The arm of a wood shear swings about 100° on a 35 mm pin, and this part is its outer bearing housing. Taking the frame's end plate as zero, the arm's 20 mm cheek lies from 12 to 32 mm out along the pin, and the pin's head bears at 50.5 mm. The housing is fixed to the cheek. It holds one bronze bush, 41 mm outside and 44 mm long, whose 2 mm flange faces the pin's head. The bush has a grease groove round its outside, 8 mm from the flange. Cutting loads the bearing with up to 60 kN radially. Chips, snow and resin surround it, and the driver greases it daily without taking anything apart. 60 are required a year.

A load of 60 kN on one short bearing calls for a stiff ring close to the cheek. S355 hollow bar of 70 mm goes through the cheek and is welded to it.

It runs from 2.5 to 48 mm, a length of 45.5 mm. The flange ends at 50 mm, which leaves 0.5 mm of play under the pin's head, and the inner end stays 2.5 mm clear of the end plate.

With a single bush there is no grease chamber, so the 41 mm seat goes right through. It is bored after welding. The wall of 14.5 mm keeps the seat round beside the weld. On the bush the load gives 60,000 / (35 × 44) = 39 MPa.

The M6 grease hole is 8 mm from the outer end. It meets the bush's groove there, and lies 8 mm outside the cheek, where the nipple can be reached.

The part in build123d (millimetres):

```python
"""Shear boss. z = 0 is its inner end, 2.5 mm out from the end plate; z runs outward to the pin's head."""

from build123d import *

X = Vector(1, 0, 0)
Z = Vector(0, 0, 1)
BASE = (Align.CENTER, Align.CENTER, Align.MIN)
TOP = (Align.CENTER, Align.CENTER, Align.MAX)


def bore(d, depth, at, way):
    """A hole into the part from the point at, against the face's normal way."""
    with Locations(Plane(at, z_dir=way)):
        Cylinder(d / 2, depth, align=TOP, mode=Mode.SUBTRACT)


PLAY = 1  # on each side of every eye
EAR_T = 12
SHORT_EYE = 40
LONG_EYE = 74
TIE_EYE = 30
SHORT_GAP, LONG_GAP, TIE_GAP = (width + 2 * PLAY for width in (SHORT_EYE, LONG_EYE, TIE_EYE))
NIPPLE = 6  # DIN 71412 grease nipple, M6
KNIFE_PIN, ARM_PIN, TILT_PIN = 35, 40, 50
BUSH_WALL = 3
BUSH_L = 36
BUSH_FLANGE = 2
TUBE_D, ARM_TUBE_D, TILT_TUBE_D = 60, 64, 76
TUBE_END = BUSH_FLANGE + 0.5  # from a lug to the tube's end
FRONT_X, FRONT_T = -520, 15
FORE_X, AFT_X, CROSS_T = -250, 130, 20
END_X, END_T = 420, 12
FRONT_IN, FORE_IN, AFT_OUT, END_OUT = FRONT_X + FRONT_T, FORE_X + CROSS_T, AFT_X + CROSS_T, END_X + END_T
LEG_Y = 238
TILT_TUBE_Y = (120, LEG_Y - TUBE_END)
SHEAR_X = 394
SHEAR_IN = SHEAR_X - LONG_GAP / 2 - EAR_T
SHEAR_BOSS_D = 70
SHEAR_OUT = 480
PIVOT_PAD = (76, 12)  # diameter round the pin, and thickness, of the pad that doubles the end plate there
SHEAR_BUSH_L = 44
GREASE_WAYS = (8, 22)
TUBES = {"Upper knife tube": (TUBE_D, KNIFE_PIN, FORE_X - FRONT_IN - 2 * TUBE_END), "Roller arm tube": (ARM_TUBE_D, ARM_PIN, AFT_X - FORE_IN - 2 * TUBE_END),
         "Near knife tube": (TUBE_D, KNIFE_PIN, SHEAR_IN - AFT_OUT - 3 * TUBE_END), "Far knife tube": (TUBE_D, KNIFE_PIN, END_X - AFT_OUT - 2 * TUBE_END),
         "Shear hub": (TUBE_D, KNIFE_PIN, END_X - PIVOT_PAD[1] - SHEAR_IN - TUBE_END), "Shear boss": (SHEAR_BOSS_D, KNIFE_PIN, SHEAR_OUT - END_OUT - TUBE_END),
         "Tilt bearing tube": (TILT_TUBE_D, TILT_PIN, TILT_TUBE_Y[1] - TILT_TUBE_Y[0])}
BUSHES = {"Knife bush": (KNIFE_PIN, BUSH_L), "Arm bush": (ARM_PIN, BUSH_L + 8), "Tilt bush": (TILT_PIN, BUSH_L + 8), "Shear bush": (KNIFE_PIN, SHEAR_BUSH_L)}


def bush_of(tube):
    return "Shear bush" if tube.startswith("Shear") else {KNIFE_PIN: "Knife bush", ARM_PIN: "Arm bush", TILT_PIN: "Tilt bush"}[TUBES[tube][1]]


GREASED = {"Upper knife tube": 55, "Roller arm tube": 160, "Near knife tube": 107, "Far knife tube": 215, "Tilt bearing tube": 60,
           "Shear hub": GREASE_WAYS[1], "Shear boss": TUBES["Shear boss"][2] - GREASE_WAYS[0]}
name = "Shear boss"

d, pin, length = TUBES[name]
seat = BUSHES[bush_of(name)][1] + 2
with BuildPart() as tube:
    Cylinder(d / 2, length, align=BASE)
    Cylinder(pin / 2 + BUSH_WALL - 0.5, length, align=BASE, mode=Mode.SUBTRACT)
    bore(pin + 2 * BUSH_WALL, seat, (0, 0, 0), -Z)
    bore(pin + 2 * BUSH_WALL, seat, (0, 0, length), Z)
    chamfer(tube.edges().filter_by(GeomType.CIRCLE).filter_by(lambda e: e.radius > d / 2 - 0.1), 1)
    bore(NIPPLE, d / 2, (d / 2, 0, GREASED[name]), X)

result = tube.part
```
